A robot joint's electronics need a rear cover, 80 mm across at most, that also holds a 27 × 4 bearing at z = −19.5 to −15.5 for a 20 mm cable tube ending at −20.5; z = 0 is the rim, which meets a plate with a 65.9 mm spigot, four M2 threads from 45° and a 2 mm dowel at 180°, on 73 mm. Sockets centred 25 mm from the axis must be reached from behind: a power group 10.2 radially by 11.8 at 90°, a signal group 7 by 17 at 180° and one of 5 by 2.9 at 270°. Six transistors with faces at z = −14.5, in a row 24.3 long at x = 21.5, shed 3.6 W, motor leads loop out to x = 35 in the first 11 mm, and a cable guide screws on behind with four M2 from 45° on 31.5 mm; 1,000 a year, used in dry rooms.

Heat has to leave through this piece, so it is 6061, turned from a billet in two chuckings and then milled. The floor is 3 mm thick. A pocket 0.5 deep in it locates a soft 2 mm pad, which the transistors press to 1.5.

The bearing seat has 0.03 of play for bonding. The 66 mm bore is 0.1 loose on the spigot, so the cover centres itself on the tube's bearing before its screws are tightened, and the dowel only sets the angle. A relief 0.2 deep keeps the seat off the bearing's turning inner ring.

Three windows, 12 × 14, 9 × 20 and 8 × 7, open the floor over the sockets. A bay 17 wide is milled 2.5 into the side wall for the lead loop and leaves 4 outside it. The back steps down to 73 mm, and a 36 mm boss carries the guide's threads, 2.5 deep.

The model, in build123d:

```python
"""Rear cover."""

import math
from build123d import *

BODY_D = 80
LENGTH = 72.5
EDGE = 0.5  # chamfer on outer rims
LEAD = 0.3  # lead-in on seats, pilots and holes
SLIP = 0.03  # play of a sliding fit, taken off the shaft or added to the bore
PITCH = {2: 0.4, 2.5: 0.45, 3: 0.5}
CLEAR = {2: 2.4, 2.5: 2.9, 3: 3.4}
M2_HEAD_BORE = 4.4
DRILL_POINT = 140
DOWEL_IN = 3.5
DOWEL_SLIP_D = 2.1
DOWEL_ANGLE = 180
FLANGE_T = 3
RING_T = 15
SPLINE_T = 6
BRIM_T = 3
LAND_H = 1.5
TUBE_BEARING_D = 27
BEARING_W = 4
HOUSING_FLANGE_T, WAIST_H, PLATE_T, COVER_H = 7.5, 6.5, 7, 12.5
BAY_X, BAY_L, BAY_W, BAY_DEPTH, BAY_CORNER = 31.5, 17, 8, 11.3, 3  # room for the loop in the cover's wall
COVER_BORE, COVER_BACK_D, COVER_BACK_H, COVER_FLOOR = 66, 73, 6, 3
COVER_PCD = 73
COVER_SCREW_L = 12
SHORT_THREAD = 3
CORNER_ANGLES = [45 + 90 * k for k in range(4)]  # cover screws and the boss's holes
BOSS_D, BOSS_H, BOSS_BORE, BOSS_PCD, BOSS_THREAD = 36, 2, 20.8, 31.5, 2.5
BOSS_RELIEF_D, BOSS_RELIEF = 25, 0.2  # clears the bearing's inner ring
SOCKET_R, WINDOW_CORNER = 25, 2
POWER_ANGLE, CAN_ANGLE, PROGRAM_ANGLE = 90, 180, 270
WINDOWS = [(POWER_ANGLE, 12, 14), (CAN_ANGLE, 9, 20), (PROGRAM_ANGLE, 8, 7)]  # angle, radial size, size across
FET_X = 21.5
PAD_W = 5.5
PAD_L = 27
PAD_CORNER = 2
PAD_SUNK = 0.5
PAD_PLAY = 0.2
Z_FLANGE = LENGTH - FLANGE_T
Z_SPLINE = Z_FLANGE - SPLINE_T
Z_RING_TOP = Z_SPLINE - LAND_H
Z_RING = Z_RING_TOP - RING_T
Z_HOUSING = Z_RING - BRIM_T
Z_SHELF = Z_HOUSING - HOUSING_FLANGE_T - WAIST_H
Z_COVER = Z_SHELF - PLATE_T
Z_BACK = Z_COVER - COVER_H - COVER_BACK_H
Z_FLOOR = Z_BACK + COVER_FLOOR
COVER_GRIP = COVER_SCREW_L - SHORT_THREAD


def polar(r, angle, z=0.0):
    return (r * math.cos(math.radians(angle)), r * math.sin(math.radians(angle)), z)


def circle_of(pcd, angles, z=0.0):
    return [polar(pcd / 2, a, z) for a in angles]


def broken(corners):
    """Corners (diameter, z) or (diameter, z, chamfer) of a closed half section, as points (radius, z)."""
    points = []
    for before, (d, z, *size), after in zip(corners[-1:] + corners[:-1], corners, corners[1:] + corners[:1]):
        here = Vector(d / 2, z)
        for other in (before, after) if size else (None,):
            p = here + (Vector(other[0] / 2, other[1]) - here).normalized() * size[0] if other else here
            points.append((p.X, p.Y))
    return points


def half_section(corners):
    with BuildSketch(Plane.XZ) as sketch:
        Polygon(*broken(corners), align=None)
    return sketch.sketch


def drill_depth(thread_depth, d):
    """Full-diameter depth of the core hole under a blind thread."""
    return thread_depth + 2.5 * PITCH[d]


def point_h(d):
    return d / 2 / math.tan(math.radians(DRILL_POINT / 2))


def tapped_section(d, depth):
    """A blind thread with its mouth at z = 0, running to -z."""
    core, deep = d - PITCH[d], drill_depth(depth, d)
    return [(0, 0), (d + 0.2, 0), (d, -0.1), (d, -depth), (core, -depth), (core, -deep), (0, -deep - point_h(core))]


def blind_section(d, depth):
    return [(0, 0), (d + 2 * LEAD, 0), (d, -LEAD), (d, -depth), (0, -depth - point_h(d))]


def cutter(corners):
    with BuildPart(mode=Mode.PRIVATE) as tool:
        revolve(half_section(corners), Axis.Z)
    return tool.part


COVER_SEAT = Z_FLOOR - BEARING_W - Z_COVER
COVER = [
    (BOSS_BORE, Z_BACK - BOSS_H - Z_COVER, LEAD), (BOSS_D, Z_BACK - BOSS_H - Z_COVER, LEAD), (BOSS_D, Z_BACK - Z_COVER), (COVER_BACK_D, Z_BACK - Z_COVER, EDGE),
    (COVER_BACK_D, -COVER_H), (BODY_D, -COVER_H, EDGE), (BODY_D, 0, LEAD), (COVER_BORE, 0, EDGE), (COVER_BORE, Z_FLOOR - Z_COVER),
    (TUBE_BEARING_D + SLIP, Z_FLOOR - Z_COVER, LEAD), (TUBE_BEARING_D + SLIP, COVER_SEAT), (BOSS_RELIEF_D, COVER_SEAT),
    (BOSS_RELIEF_D, COVER_SEAT - BOSS_RELIEF), (BOSS_BORE, COVER_SEAT - BOSS_RELIEF)]

with BuildPart() as cover:
    revolve(half_section(COVER), Axis.Z)
    with BuildSketch(Plane.XY.offset(Z_BACK - Z_COVER)):
        for angle, radial, across in WINDOWS:
            with PolarLocations(SOCKET_R, 1, angle):
                RectangleRounded(radial, across, WINDOW_CORNER)
    extrude(amount=COVER_FLOOR, mode=Mode.SUBTRACT)
    with BuildSketch(Plane.XY.offset(Z_FLOOR - Z_COVER)):
        with Locations((FET_X, 0)):
            RectangleRounded(PAD_W + PAD_PLAY, PAD_L + PAD_PLAY, PAD_CORNER)
    extrude(amount=-PAD_SUNK, mode=Mode.SUBTRACT)
    with BuildSketch():
        with Locations((BAY_X, 0)):
            RectangleRounded(BAY_W, BAY_L, BAY_CORNER)
    extrude(amount=-BAY_DEPTH, mode=Mode.SUBTRACT)
    with Locations(*circle_of(COVER_PCD, CORNER_ANGLES, Z_BACK - Z_COVER)):
        with Locations(Rot(180, 0, 0)):
            CounterBoreHole(CLEAR[2] / 2, M2_HEAD_BORE / 2, Z_COVER - Z_BACK - COVER_GRIP, Z_COVER - Z_BACK)
    with Locations(*circle_of(BOSS_PCD, CORNER_ANGLES, Z_BACK - BOSS_H - Z_COVER)):
        add(cutter(tapped_section(2, BOSS_THREAD)), rotation=(180, 0, 0), mode=Mode.SUBTRACT)
    with Locations(polar(COVER_PCD / 2, DOWEL_ANGLE)):
        add(cutter(blind_section(DOWEL_SLIP_D, DOWEL_IN)), mode=Mode.SUBTRACT)

result = cover.part
```
